Please design the piston for a single-acting air cylinder in a gripper. It pushes a steel cone forward with 121 N at 6 bar; a spring returns it with only about 10 N at the end.

Measured forward from the cylinder's flat floor:
- The bore, in anodised aluminium, is 15.5 mm across for the first 1 mm, then 16 H8 up to 33.5 mm, where it widens.
- At rest the piston stands on the floor, and the cone's 13 mm shoulder must sit 31.7 mm ahead of it. The stroke is 9 mm.
- Air enters through a 0.8 mm hole in the floor's centre.

The cone has a knurled spigot, 12 mm long and 6.08 mm across before the knurl, to be held for good. The seal is a 16 × 10 × 2.55 mm lip seal, which wants a 10 mm groove root, 3 mm wide. The air may be dry, and it gets to 70 °C. We build 500 a year.

With so little return force and perhaps dry air, the piston should slide on its own material. Acetal does that against anodised aluminium and turns easily from bar.

It is 15.8 mm across. Warming by 50 °C takes about 0.07 mm of the 0.2 mm play, and the pressed spigot swells it locally, so I would not go tighter. At 31.7 mm long it still has about 23 mm in the full bore at the end of the stroke.

The seal groove sits near the rear, ahead of a 2.5 mm land, and stays deep in the bore. The 6 mm socket is 14 mm deep. It takes the whole spigot and ends 10.7 mm short of the groove, so the press fit does not distort the seal's seat.

A 13 mm boss, 1.5 mm high, meets the floor and keeps the land 0.5 mm clear of the narrower end of the bore. A slot across it, 3 mm wide and 1.2 mm deep, lets air reach the whole face at once.

The part in CadQuery (millimetres):

```python
"""Piston. z = 0 is its front face, against the cone's shoulder; +z runs back to the cylinder's floor.

The y values are places along the gripper, also running back, with that floor at y = 66.
Only ROLLER_X and ROLLER_Y are measured from the jaw's pivot, with the jaw closed.
"""

import math
import cadquery as cq

BORE_D = 16  # H8, honed to Ra 0.2 before it is anodised
BORE_END = 66  # the piston's rear stop
PIVOT_X, PIVOT_Y = 6.5, 3
OPEN_ANGLE = 16
ROLLER_X, ROLLER_Y = 5, 16.5
ROLLER_D = 13
CONE_ANGLE = 30  # a side, greased; gives the rated grip, and is steep enough for the spring to return the piston
CONE_D = 13
CONE_LAND = 1.5
PISTON_D, PISTON_CHAMFER = 15.8, 0.5  # stays free at 80 C in a cylinder clamped from outside, also where the cone's spigot swells it
PISTON_TAIL_D, PISTON_TAIL = 13, 1.5  # the boss that meets the bore's floor
AIR_SLOT_W, AIR_SLOT_DEPTH = 3, 1.2  # lets the air past that boss to the whole face
SOCKET_D, SOCKET_DEPTH = 6, 14
GROOVE_D, GROOVE_W, GROOVE_LAND = 10, 3, 2.5  # housing of a 16 x 10 x 2.55 pneumatic piston seal


def swung(x, y, angle=OPEN_ANGLE):
    """Where a point of the right jaw lies when the jaw stands open by this angle."""
    a = math.radians(angle)
    return (
        PIVOT_X + x * math.cos(a) - y * math.sin(a),
        PIVOT_Y + x * math.sin(a) + y * math.cos(a),
    )


def shoulder_y(angle):
    """Where the cone's shoulder stands when it holds the jaws open by this angle."""
    (roller_x, roller_y), slope = swung(ROLLER_X, ROLLER_Y, angle), math.radians(CONE_ANGLE)
    apex = roller_y + (ROLLER_D / 2 - roller_x * math.cos(slope)) / math.sin(slope)
    return apex + CONE_D / 2 / math.tan(slope) + CONE_LAND


PISTON_Y = shoulder_y(OPEN_ANGLE)
PISTON_L = BORE_END - PISTON_Y
GROOVE_Z = PISTON_L - PISTON_TAIL - GROOVE_LAND - GROOVE_W

land_end = PISTON_L - PISTON_TAIL
groove = (
    cq.Workplane("XY", origin=(0, 0, GROOVE_Z))
    .circle(BORE_D / 2)
    .circle(GROOVE_D / 2)
    .extrude(GROOVE_W)
)
air_slot = cq.Workplane("XY", origin=(0, 0, PISTON_L - AIR_SLOT_DEPTH)).box(
    BORE_D, AIR_SLOT_W, AIR_SLOT_DEPTH, centered=(True, True, False)
)
piston = (
    cq.Workplane("XY")
    .circle(PISTON_D / 2)
    .extrude(land_end)
    .edges("%CIRCLE")
    .chamfer(PISTON_CHAMFER)
    .faces(">Z")
    .workplane()
    .circle(PISTON_TAIL_D / 2)
    .extrude(PISTON_TAIL)
    .cut(groove)
    .cut(air_slot)
    .faces("<Z")
    .workplane()
    .cskHole(SOCKET_D, SOCKET_D + 2 * PISTON_CHAMFER, 90, depth=SOCKET_DEPTH)
)

result = piston
```
